Each of a drone's two tail panels has five ribs, 120 a year in all, which hold its skins to a symmetrical 13 % section of 245 mm chord and share about 100 N of air load. Measured from the leading edge, a 12 mm spar tube is glued through at 30 mm on the chord line, cables pass at 123 mm, and a web closes the panel from 145 mm on. At the two end ribs a hinge lug's tongue, 9 mm high, comes 3 mm forward through that web, and a strip laps the inside of the nose over the first 6 mm.

One shape for all five places saves sorting 120 ribs a year, so every rib gets the notch for a hinge lug, though only the end ones use it. The notch is 9.3 mm high and 3.15 mm deep in the rear edge.

At some 20 N per rib, 3 mm birch plywood is ample, and laser cutting gives the whole outline from a flat sheet. The rib runs from 7 mm, just behind the nose strip, to the web at 145 mm, and stands 0.15 mm inside the skins for glue.

The spar hole is 12.3 mm and the cable hole 14 mm. The section is about 27 mm high at both, which leaves roughly 7 mm of wood above and below each.

The part in build123d (millimetres):

```python
"""Tail rib."""

import math
from build123d import *

GLUE = 0.15  # bond line
SEAM = 0.5  # the rib starts twice this far behind the nose strip's lap
PLY_RIB = 3
THICK = 0.13
CAMBER = 0.02
NOSE_LAP = 0.024  # a strip laps each skin round the leading edge, over this share of the chord; the ribs start behind it
WEB = 19
LUG_TONGUE = 9
LEAD_Y = -44  # the servo's lead runs along the span here
TAIL_CHORD = 245
TAIL_HINGE = 167
TAIL_SPAR_Y = 30
TAIL_SPAR_D = 12
SIDES = (1, -1)


def circles(d, spots, mode=Mode.SUBTRACT):
    with Locations(*spots):
        Circle(d / 2, mode=mode)


def plate(sketch, thickness):
    """A flat piece, about its middle plane."""
    with BuildPart() as flat:
        extrude(Pos(0, 0, -thickness / 2) * sketch, amount=thickness, dir=(0, 0, 1))
    return flat.part


def foil_point(u, side, thick=THICK, camber=CAMBER):
    """NACA four-digit section of chord 1; side 1 is the upper face, -1 the lower, 0 the camber line."""
    half = 5 * thick * (0.2969 * math.sqrt(u) - 0.126 * u - 0.3516 * u ** 2 + 0.2843 * u ** 3 - 0.1036 * u ** 4)
    return Vector(u, camber * (1 - ((u - 0.4) / (0.4 if u < 0.4 else 0.6)) ** 2) + side * half)


def foil(lead, chord, side, grow=0.0, end=1.0, thick=THICK, camber=CAMBER, count=16):
    """One face of a section, from the leading edge to end, moved outward by grow."""
    spot = lambda s: foil_point(end * s * s * (1.5 - 0.5 * s), side, thick, camber) * chord + Vector(lead, 0)
    way = lambda s: (spot(min(s + 1e-4, 1)) - spot(max(s - 1e-4, 0))) / (min(s + 1e-4, 1) - max(s - 1e-4, 0)) / count
    points = [spot(0) - Vector(grow, 0), *(spot(s) + Vector(-way(s).Y, way(s).X).normalized() * side * grow for s in (k / count for k in range(1, count))), spot(1) + Vector(0, side * grow)]
    nose = Vector(0, side * way(0).length * max(1 + grow / (1.1 * thick ** 2 * chord), 0.3))
    return Edge.make_spline(points, [nose, way(1)], parameters=list(range(count + 1)), scale=False)


def foil_ring(lead, chord, grow=0.0, end=1.0, **shape):
    upper, lower = (foil(lead, chord, side, grow, end, **shape) for side in SIDES)
    return Wire([upper, Edge.make_line(upper @ 1, lower @ 1), lower])


def blunt(lead, chord):
    """Cuts the nose off the rib being drawn, for the strip."""
    with Locations((lead + NOSE_LAP * chord + 2 * SEAM, 0)):
        Rectangle(60, 120, align=(Align.MAX, Align.CENTER), mode=Mode.SUBTRACT)


TAIL_WAY_Y = TAIL_HINGE + LEAD_Y

with BuildSketch() as rib:
    add(Face(foil_ring(0, TAIL_CHORD, -GLUE, (TAIL_HINGE - WEB - PLY_RIB) / TAIL_CHORD, camber=0)))
    blunt(0, TAIL_CHORD)
    circles(TAIL_SPAR_D + 2 * GLUE, [(TAIL_SPAR_Y, 0)])
    circles(14, [(TAIL_WAY_Y, 0)])
    with Locations((TAIL_HINGE - WEB - PLY_RIB, 0)):
        Rectangle(2 * (PLY_RIB + GLUE), LUG_TONGUE + 2 * GLUE, mode=Mode.SUBTRACT)  # for the tongue of an end lug

result = plate(rib.sketch, PLY_RIB)
```
